Please design the post that holds up one front corner of a removable hood, inside an outdoor robot. Build quantity is 80 a year.

It stands on a 3 mm aluminium shelf, whose top is the datum. An M6 × 16 screw comes up through a 6.6 mm hole. At the upper end, an 8 mm spacer sleeve with rubber pads 24 mm across rests on the post, and its lower end lies 309.6 mm above the shelf. An M6 × 20 screw with a 1.6 mm washer comes down through the 8.5 mm long sleeve.

Someone leaning on the hood can put 50 N sideways on the post's top. The hood comes off for service, so the upper thread is used again and again. The space is sheltered but can be damp.

This is a plain strut with a screw at each end, so a sawn length of 16 mm round 6061-T6 does it. Only two holes need machining. It is anodised against damp.

The length is the full 309.6 mm. With 50 N at the top the foot sees 15.5 N·m, which is 39 MPa in a 16 mm bar, and the top moves about 2 mm. The foot does not quite stay shut: on a 16 mm face with a 6.6 mm hole, an M6 preload of about 6 kN keeps the whole rim closed only up to 14 N·m. At 15.5 N·m one edge just starts to lift. The post still holds, as it would tip only at 6 kN × 8 mm = 48 N·m. The lower screw goes in with medium threadlocker, so that this small movement does not work it loose.

Both ends have M6 threads 16 mm deep. The lower screw engages 13 mm. The upper one engages about 10 mm after washer and sleeve, enough for repeated use in aluminium.

The part in build123d (millimetres):

```python
"""Front hood post."""

import math
from collections import namedtuple
from build123d import *

UP = (0, 0, 1)
DOWN = (0, 0, -1)
RIGHT = (1, 0, 0)
ON_BASE = (Align.CENTER, Align.CENTER, Align.MIN)
PITCH = {3: 0.5, 4: 0.7, 5: 0.8, 6: 1, 8: 1.25, 10: 1.5, 12: 1.75, 16: 2}
CLEAR = {3: 3.4, 4: 4.5, 5: 5.5, 6: 6.6, 8: 9, 10: 11}
SUNK_HEAD, SUNK_DEPTH = 2.24, 0.3  # ISO 10642 head, in diameters, and how far it lies under the face
WALL = 3.5


def tan(degrees):
    return math.tan(math.radians(degrees))


def facing(at, z, x=None):
    """The place at a point whose z axis looks along z."""
    return Plane(origin=at, z_dir=z, x_dir=x or (RIGHT if abs(Vector(z).X) < 1e-9 else None)).location


def outline(corners):
    """A face through corners (x, y), or (x, y, radius) where they are rounded."""
    if sum(a[0] * b[1] - a[1] * b[0] for a, b in zip(corners, [*corners[1:], corners[0]])) < 0:
        corners = corners[::-1]
    with BuildSketch() as sketch:
        Polygon(*[c[:2] for c in corners], align=None)
        for corner in corners:
            if len(corner) > 2:
                fillet(sketch.vertices().sort_by_distance(corner[:2])[0], corner[2])
    return sketch.sketch


def turned(profile):
    """The solid of a profile (radius, z) about the z axis."""
    with BuildPart() as part:
        revolve(Plane.XZ * outline(profile), Axis.Z)
    return part.part


def rod(at, along, d, length):
    return Solid.make_cylinder(d / 2, length, Plane(origin=at, z_dir=along))


Bore = namedtuple("Bore", "at along d depth kind")


def bores(holes):
    """What the drill, reamer and tap take out."""
    out = []
    for hole in holes:
        if hole.kind == "blind":
            core, deep = tap_drill(hole.d) / 2, hole.depth + 3 * PITCH[hole.d]
            out.append(facing(hole.at, hole.along) * turned([(0, 0), (hole.d / 2, 0), (hole.d / 2, hole.depth), (core, hole.depth), (core, deep), (0, deep + core / tan(59))]))
        elif hole.kind == "sunk":
            clear, head = CLEAR[hole.d] / 2, SUNK_HEAD * hole.d / 2 + SUNK_DEPTH
            out.append(facing(hole.at, hole.along) * turned([(0, 0), (head, 0), (clear, head - clear), (clear, hole.depth), (0, hole.depth)]))
        else:
            out.append(rod(hole.at, hole.along, hole.d, hole.depth))
    return out


def tap_drill(d):
    return {8: 6.8, 12: 10.2}.get(d, round(d - PITCH[d], 1))


SHEET_T = 3
SHELF_Z = 451
SHELF_TOP = SHELF_Z + SHEET_T
HOOD_POSTS = {"rear": (160, 270, 607.6), "front": (113, 1085, 769.6)}
HOOD_SLEEVE = 8.5


def end_holes(length, d, depth):
    return [Bore((0, 0, 0), UP, d, depth, "blind"), Bore((0, 0, length), DOWN, d, depth, "blind")]


HOOD_POST_D = 16
HOOD_POST_L = {where: z - (WALL + HOOD_SLEEVE) / 2 - SHELF_TOP for where, (_, _, z) in HOOD_POSTS.items()}
HOOD_POST_HOLES = {where: end_holes(length, 6, 16) for where, length in HOOD_POST_L.items()}
d = HOOD_POST_D
length = HOOD_POST_L["front"]
holes = HOOD_POST_HOLES["front"]

with BuildPart() as part:
    Cylinder(d / 2, length, align=ON_BASE)
    for cutter in bores(holes):
        add(cutter, mode=Mode.SUBTRACT)

result = part.part
```
